A position sensor reads a disc magnet, 10 mm across and 2.5 mm thick, that this part must carry on a motor shaft's end, centred and at a steady distance. The shaft ends in an 8 mm stub with an M4 thread 9.5 mm deep, whose mouth is a 90 degree cone 6 mm wide, true to the bearing seats; the sensor's face lies 5.4 mm beyond the shaft's end, and the magnet should turn about 1.1 mm from it. Speed is 3000 rpm in both directions, temperature about 100 °C, and 20,000 are needed a year.

Steel would short the magnet's field, so the hub is free-cutting brass, turned from hexagon bar. The 12 mm hexagon is left as it comes and serves the spanner.

Threads centre poorly, so the M4 stud only pulls. Behind it a 90 degree cone seats in the shaft's cone and sets both centre and height. The hexagon stays 0.3 mm clear of the shaft's end so that nothing else touches, and a 3 mm neck gives the thread a run-out before the cone. So short a stud stretches little and could work loose as the motor reverses, which would turn the magnet and falsify the shaft's angle, so its thread takes threadlocker, kept off the cone.

The magnet is bonded in a pocket 10.1 mm wide and 2.5 mm deep, flush with the hub's face at 4.3 mm. That leaves the 1.1 mm gap to the sensor. The pocket's wall is 0.95 mm at the flats, and 1.5 mm of brass remains beneath it.

The model, in OpenSCAD:

```openscad
// Encoder hub. Its M4 stud draws its cone into the centre on which the shaft was ground; z = 0 is the shaft's end.

$fn = 96;
eps = 0.01;

LEAD = 0.5;  // lead-in chamfers
BOND = 0.05;  // room for epoxy

// 100 mT at the sensor, 1.1 away
SENSOR_MAGNET_D = 10;
SENSOR_MAGNET_T = 2.5;

// heights above the shaft's end
SENSOR_HUB_AF = 12;
SENSOR_HUB_LIFT = 0.3;
SENSOR_HUB_H = 4.3;
SENSOR_MAGNET_AT = SENSOR_HUB_H - SENSOR_MAGNET_T;

STUD = 4;
STUD_L = 8;
STUD_SINK = 6;
STUD_RELIEF = 1.5;
STUD_NECK = 3;

POCKET_R = SENSOR_MAGNET_D / 2 + BOND;
STUD_CONE = (STUD - STUD_SINK) / 2;

module hexagon(af) {
    circle(r = af / 2 / cos(30), $fn = 6);
}

module stud() {
    rotate_extrude()
        polygon([
            [0, -STUD_L],
            [STUD / 2 - LEAD, -STUD_L],
            [STUD / 2, LEAD - STUD_L],
            [STUD / 2, STUD_CONE - STUD_RELIEF],
            [STUD_NECK / 2, STUD_CONE - STUD_RELIEF],
            [STUD_NECK / 2, STUD_CONE],
            [STUD / 2, STUD_CONE],
            [STUD_SINK / 2 + SENSOR_HUB_LIFT, SENSOR_HUB_LIFT],
            [STUD_SINK / 2 + SENSOR_HUB_LIFT, SENSOR_HUB_LIFT + eps],
            [0, SENSOR_HUB_LIFT + eps]
        ]);
}

module magnet_pocket() {
    rotate_extrude()
        polygon([
            [0, SENSOR_MAGNET_AT],
            [POCKET_R, SENSOR_MAGNET_AT],
            [POCKET_R, SENSOR_HUB_H - 0.3],
            [POCKET_R + 0.3, SENSOR_HUB_H],
            [POCKET_R + 0.3, SENSOR_HUB_H + eps],
            [0, SENSOR_HUB_H + eps]
        ]);
}

module hub() {
    difference() {
        union() {
            translate([0, 0, SENSOR_HUB_LIFT])
                linear_extrude(SENSOR_HUB_H - SENSOR_HUB_LIFT)
                    hexagon(SENSOR_HUB_AF);
            stud();
        }
        magnet_pocket();
    }
}

hub();
```
